- Upper half of the hollow float on a pool cleaner.
- The lower half ends in a wall 51 mm across and, at the seam, a bead of 52.5 mm. From the seam (datum, z = 0) its lip stands 2.5 mm up, 49 mm across, with a 0.4 mm ridge on its end.
- The joint is closed for good and must stay dry inside at 3 m depth.
- The lower half displaces 74 cm³. The whole float must lift about 1 N, with its own weight near 30 g.
- When the float folds forward, this half comes to rest on a smooth, egg-shaped weight, so it needs a rounded outside.
- It stands in sun and chlorinated water for five seasons.
- 50,000 are needed a year.

To lift 1 N the float must displace about 130 cm³, of which the lower half gives 74. A dome 51 mm across and 47 mm high adds 64 cm³. It has no corner to catch when it comes down on the weight.

The wall is 2 mm of ASA, a plastic that keeps its toughness in the sun. Three metres of water is 0.3 bar. Near the seam the long dome is loaded almost like a tube, and 0.03 × 25.5 / 2 is about 0.4 MPa at most, so the dome needs no ribs.

Inside the seam is a step of 49.1 mm bore, 2.6 mm deep. It centres the lower half's lip and leaves room for the ridge to melt in an ultrasonic weld. A bead of 52.5 mm outside matches the other half's and stiffens the edge. The mould gates there too.

With no undercut, the dome comes straight off its core.

CAD program (FreeCAD, mm):

```python
"""Float top."""

import math

import FreeCAD as App
import Part
from FreeCAD import Vector

FLOAT_D = 51
FLOAT_TOP = 47
FLOAT_WALL = 2
SEAM_D, SEAM_T, FLOAT_LIP = 52.5, 1.2, 2.5


def turned(*profile):
    """A solid about Z through the corners (r, z)."""
    points = [Vector(r, 0, z) for r, z in profile]
    face = Part.Face(Part.makePolygon(points + points[:1]))
    return face.revolve(Vector(0, 0, 0), Vector(0, 0, 1), 360)


def dome(d, height):
    """Half an egg on XY, toward +z."""
    centre, side, top = Vector(0, 0, 0), Vector(d / 2, 0, 0), Vector(0, 0, height)
    ellipse = Part.Ellipse(top, side, centre)
    profile = Part.Wire([
        Part.makeLine(centre, side),
        Part.ArcOfEllipse(ellipse, 0, math.pi / 2).toShape(),
        Part.makeLine(top, centre),
    ])
    return Part.Face(profile).revolve(Vector(0, 0, 0), Vector(0, 0, 1), 360)


def float_lip(grow=0):
    """The step that locates the float's halves for welding; with grow, its seat, with room for the melt."""
    r = FLOAT_D / 2 - FLOAT_WALL / 2 + grow
    return turned((0, 0), (r, 0), (r - 0.1, FLOAT_LIP + 2 * grow), (0, FLOAT_LIP + 2 * grow))


def make_float_top():
    part = dome(FLOAT_D, FLOAT_TOP)
    part = part.fuse(turned((0, 0), (SEAM_D / 2, 0), (SEAM_D / 2 - 0.2, SEAM_T), (FLOAT_D / 2 - 0.5, FLOAT_LIP + 1.5), (0, FLOAT_LIP + 1.5))).removeSplitter()
    part = part.cut(dome(FLOAT_D - 2 * FLOAT_WALL, FLOAT_TOP - FLOAT_WALL))
    part = part.cut(float_lip(0.05))
    return part.removeSplitter()


result = make_float_top()
Part.show(result)
```
